- Softens the end stop of a linear actuator when its motor runs on against it. Two a unit, 10,000 a year, one shape for both ends.
- Datum: rod axis.
- Front end: lies in a pocket 2.3 mm deep, from x -8.75 to 10.35 and y ±10.5, corners 1.2 mm. A 14 mm rod passes through it. The nut's face meets it from x -7.5 to 10; beyond x 8 that face is only 12.6 mm wide.
- Rear end: fixed to the nut's back, a 20 mm square that is also only 12.6 mm wide beyond x 8. It meets a hub face with a 17.8 mm opening; outside, the face is a 20.6 mm circle joined with a 15.8 x 20.2 mm rectangle.
- In normal running the rear gap between nut and hub closes to 2.8 mm, and nothing may touch.
- Force at stall: 860 N.
- Grease, 5 to 40 °C.

A flat shape in one thickness can be cut from sheet with a steel-rule die, which suits a simple part that is needed twice in every unit. Nitrile rubber withstands the grease, and a hard grade, 90 Shore A, keeps the squeeze small.

The thickness is 2 mm: it leaves 0.8 mm of the rear gap free in normal running and sits 0.3 mm below the front pocket's rim.

The outline follows the faces that meet it. It is 17.7 mm wide and 20.4 mm high, with a half-round side that follows the nut's narrow end. The bore of 14.4 mm clears the rod.

At x -7.5 the bore would leave a web of only 0.3 mm, which no die cuts cleanly, so the ring is open there by 12 mm. The remaining webs are 3 mm or more. The rear hub is the harder case, as its bore leaves about 90 mm² of contact: 860 / 90 = 9.5 MPa.

The part in CadQuery (millimetres):

```python
"""Buffer. Open toward -x"""

import math
import cadquery as cq

BUFFER_D, BUFFER_W, BUFFER_BORE, BUFFER_GAP, BUFFER_T = 20.4, 15, 14.4, 12, 2  # 90 Shore A

# Half the chord where the round side leaves the rectangle
chord_y = math.sqrt((BUFFER_D / 2) ** 2 - (BUFFER_W / 2) ** 2)

round_side = (
    cq.Workplane("XY")
    .moveTo(BUFFER_W / 2, -chord_y)
    .threePointArc((BUFFER_D / 2, 0), (BUFFER_W / 2, chord_y))
    .close()
    .extrude(BUFFER_T)
)

bore = cq.Workplane("XY").circle(BUFFER_BORE / 2).extrude(BUFFER_T)

gap = (
    cq.Workplane("XY")
    .center(-BUFFER_W / 2, 0)
    .rect(BUFFER_W, BUFFER_GAP)
    .extrude(BUFFER_T)
)

buffer = (
    cq.Workplane("XY")
    .rect(BUFFER_W, BUFFER_D)
    .extrude(BUFFER_T)
    .edges("|Z")
    .fillet(1)
    .union(round_side)
    .cut(bore)
    .cut(gap)
)

result = buffer
```
